- Frame of a drone's gripper: it joins servo, jaws and a marker frame to the wrist.
- Datum: the wrist flange's lower face, centre. z is measured down, x along the jaws' pivots.
- Flange: M3 inserts at x = ±13, y = ±8.5; the screw heads must not stand out.
- Jaw pivots: y = ±10.05, z = 13. Both jaws need an M3 pivot thread at x = −24. One gear's 4 mm shaft runs at y = +10.05, from x = 18.5 to 24.
- The jaws' fingers sweep outside x = ±24.5; stay within. Under the body a bridge joins each jaw's two fingers, 22.5 mm from the pivot, and swings 55° outward from straight below it; stay clear.
- Servo: body 40.4 × 20 mm, centred on y = 0, z = 13, from x = −19 to 17.7. Its 19.6 mm horn turns at y = −10.05, z = 13, from x = 20 to 24.5. Its ears rest at x = 7.7, with holes 49.5 × 10 mm apart.
- Marker frame: flat seat at z = 14, screws at x = ±8, y = ±46.
- Servo stall puts 170 N on the gear shaft.
- A servo lead passes from the flange.
- Two are needed yearly.

Everything hangs from one flange, so the body is a 3 mm palm plate, 48 × 100 mm, with walls and posts growing down from it. Such a shape would take many milling setups; printed in nylon powder it is one piece.

The two pivots must keep the gears' 20.1 mm centre distance. The idle gear's shaft therefore runs in a 4.25 mm hole in a wall 5.8 mm thick: 170 N over 4 × 5.5 mm is 7.7 MPa. The servo sits on two posts 9 mm deep, and its screws nearly fill the ears' holes, so it can shift by only 0.1 mm and the gears stay in mesh. A flat palm would touch its body with no gap and clear its horn by only 0.2 mm, while a print may be 0.3 mm out and would then push the servo off its screw holes. The palm's underside is therefore recessed by 0.4 mm over both, which leaves gaps of 0.4 and 0.6 mm. The palm is 2.6 mm thick there, and the countersinks start from the recess.

The opposite wall is 4.7 mm thick and takes two M3 inserts for the pivots. Pads at both ends of the palm seat the marker frame. Countersinks hide the flange screws, and openings in the palm pass the lead.

CAD program (build123d, mm):

```python
"""Gripper body. Here z points up, and the wrist flange's lower face, the brief's datum, is at z = -84."""

from build123d import *

ST22_PILOT = 1.7
ST42_PILOT = 3.3
FLANGE_Z = -84
PALM_SCREWS = [(x, y) for x in (-13, 13) for y in (-8.5, 8.5)]
PALM_T, PALM_HALF = 3, 24
JAW_Y = 10.05
JAW_Z = -97
SHAFT_D = 4
SERVO_X, SERVO_EARS = 7.7, (49.5, 10)
FRAME_Z = -98
STICK_Y = 46
FRAME_SCREWS = [(x, y) for x in (-8, 8) for y in (-STICK_Y, STICK_Y)]
STANDING = (Align.CENTER, Align.CENTER, Align.MIN)
ALONG_X = Plane.YZ  # spots are (y, z)


def four(width, length):
    return [(x * width / 2, y * length / 2) for x in (-1, 1) for y in (-1, 1)]


def boss(d, start, end, spots=((0, 0),), on=Plane.XY, mode=Mode.ADD):
    with Locations(*[on.location * Pos(u, v, min(start, end)) for u, v in spots]):
        Cylinder(d / 2, abs(end - start), align=STANDING, mode=mode)


def bore(d, start, end, spots=((0, 0),), on=Plane.XY):
    boss(d, start, end, spots, on, Mode.SUBTRACT)


def block(xs, ys, zs, mode=Mode.ADD):
    with Locations((sum(xs) / 2, sum(ys) / 2, sum(zs) / 2)):
        Box(abs(xs[1] - xs[0]), abs(ys[1] - ys[0]), abs(zs[1] - zs[0]), mode=mode)


def outline(points, radius=0, on=Plane.XY):
    """A polygon with round corners."""
    with BuildSketch(on) as sketch:
        Polygon(*points, align=None)
        if radius:
            fillet(sketch.vertices(), radius)
    return sketch.sketch


def prism(points, start, end, radius=0, on=Plane.XY, mode=Mode.ADD):
    extrude(outline(points, radius, on.offset(start)), amount=end - start, dir=on.z_dir, mode=mode)


def spin(profile, on=Plane.XY, mode=Mode.ADD):
    """Revolves (radius, height) points about the plane's normal."""
    side = Plane(on.origin, on.x_dir, -on.y_dir)
    revolve(outline(profile, on=side), Axis(on.origin, on.z_dir), mode=mode)


def insert_holes(d, length, face, way, spots, on=Plane.XY):
    """Holes for brass heat-set inserts, from a face inward."""
    bore(d + 1, face, face + way * (length + 2), spots, on)


SERVO_SCREWS = [(y, JAW_Z + z) for y, z in four(*SERVO_EARS)]
FAR_PIVOTS = [(-JAW_Y, JAW_Z), (JAW_Y, JAW_Z)]  # at the gears, the servo carries one jaw and a shaft the other

under, low = FLANGE_Z - PALM_T, JAW_Z - 9.3
relief = under + 0.4  # the palm's underside over the servo, whose body would touch a flat one; a print may be 0.3 out
half = [(14, -STICK_Y - 4), (PALM_HALF, -24), (PALM_HALF, 24), (14, STICK_Y + 4)]
with BuildPart() as body:
    prism(half + [(-x, -y) for x, y in half], under, FLANGE_Z, 3)
    prism([(SERVO_X - 27, -20.5), (PALM_HALF + 1, -20.5), (PALM_HALF + 1, 0), (SERVO_X + 10.5, 0), (SERVO_X + 10.5, 20.5), (SERVO_X - 27, 20.5)],
          under, relief, mode=Mode.SUBTRACT)  # recess over the servo's body and horn
    prism([(-17, under + 1), (17, under + 1), (17, JAW_Z - 7), (-17, JAW_Z - 7)], -PALM_HALF, SERVO_X - 27, 1, ALONG_X)
    prism([(4, under + 1), (16.5, under + 1), (16.5, JAW_Z - 6), (4, JAW_Z - 6)], SERVO_X + 10.5, PALM_HALF, 1, ALONG_X)
    for way in (-1, 1):
        block((SERVO_X - 9, SERVO_X), (way * 20.5, way * 29.2), (low, under))  # posts for the servo's ears
        prism([(-12, way * (STICK_Y - 4)), (12, way * (STICK_Y - 4)), (12, way * (STICK_Y + 4)), (-12, way * (STICK_Y + 4))], FRAME_Z, under, 2)
        prism([(-19, way * 24), (-6, way * 24), (-6, way * 38), (-14, way * 38)], under, FLANGE_Z, 2, mode=Mode.SUBTRACT)  # way for the lead
    insert_holes(3, 4, -PALM_HALF, 1, FAR_PIVOTS, ALONG_X)
    bore(SHAFT_D + 0.25, SERVO_X + 10.5, PALM_HALF, [(JAW_Y, JAW_Z)], ALONG_X)  # the idle gear's shaft runs here
    bore(ST42_PILOT, SERVO_X - 9, SERVO_X, SERVO_SCREWS, ALONG_X)  # the screws fill the ears' holes, and so keep the gears in mesh
    bore(ST22_PILOT, FRAME_Z, FRAME_Z + 9, FRAME_SCREWS)
    for x, y in PALM_SCREWS:
        spin([(0, 0), (3.46, 0), (1.7, 1.76), (1.7, PALM_T), (0, PALM_T)], Plane((x, y, relief)), Mode.SUBTRACT)

result = body.part
```
